Each magnetron has a cooling fan above it, and the fan needs a seat. Origin on the fan's axis; x points away from the waveguide.

The fan is 80 mm square, blows down, and is held by two M4 x 45 screws from above, at (-35.75, -35.75) and (35.75, 35.75). The seat stands on the top edge of an upright aluminium plate, 6 mm thick, from x = -44.4 to -38.4 and 86 mm wide.

Two more things pass vertically. A long driver has to reach two M6 cap screws far below, at (-32, ±19). With the fan off, the magnetron is lifted out with its 17 mm antenna lying along x, from 12.6 to 42.6; the magnetron's face passes at 42.6.

The fan weighs 0.17 kg. Warm air, road vibration. 320 a year.

A flat plate can do all of this if its outline does the work. It is 85 x 86 mm, laser cut from 6 mm aluminium 5052, so it can be welded along the edge of the aluminium plate below. Six millimetres also gives the tapped M4 holes about eight turns, with no nuts to hold.

The air passes through a 72 mm hole. Two 12 mm holes for the driver break into its rim and clear the 10 mm heads of the M6 screws. From the hole to the front edge runs a slot 25 mm wide, which lets the 17 mm antenna rise with 4 mm on each side.

The front edge ends at x = 41, so the magnetron's face clears it by 1.6 mm. That is close, but further back the fan's outer screw would lose its edge.

The model, in FreeCAD:

```python
"""Fan shelf."""

import FreeCAD as App
import Part
from FreeCAD import Vector

SIDES = (-1, 1)
WR340 = (43.18, 86.36, 2.03)  # waveguide bore and wall, EIA WR340
GUIDE_B = WR340[0] + 2 * WR340[2]
CELL_T = 6
SEAT_U = GUIDE_B / 2 + CELL_T
LAUNCH_D = 25
FLANGE_SCREWS = [(su * 36, 38 * (k - 1.5)) for su in SIDES for k in range(4)] + [(0, sv * 57) for sv in SIDES]
FAN_U = 68
FAN_HOLES = [(s * 35.75, s * 35.75) for s in SIDES]


def holes(d, centres=((0, 0),)):
    return [Part.makeCylinder(d / 2, CELL_T, Vector(x, y, 0)) for x, y in centres]


def make_fan_shelf():
    back, front = SEAT_U - CELL_T - FAN_U, 41
    shelf = Part.makeBox(front - back, 86, CELL_T, Vector(back, -43, 0))
    corners = [e for e in shelf.Edges if e.BoundBox.ZLength > CELL_T / 2 and e.CenterOfMass.x > front - 0.01]
    shelf = shelf.makeFillet(5, corners)

    cuts = holes(72)
    cuts.append(Part.makeBox(front, LAUNCH_D, CELL_T, Vector(front / 2, -LAUNCH_D / 2, 0)))  # the antenna passes here when a magnetron is lifted out
    cuts += holes(12, [(u - FAN_U, v) for u, v in FLANGE_SCREWS if u > 0 and abs(v) < 43])  # a driver reaches the flange's screws
    cuts += holes(4, FAN_HOLES)  # M4
    for c in cuts:
        shelf = shelf.cut(c)
    return shelf.removeSplitter()


result = make_fan_shelf()
Part.show(result)
```
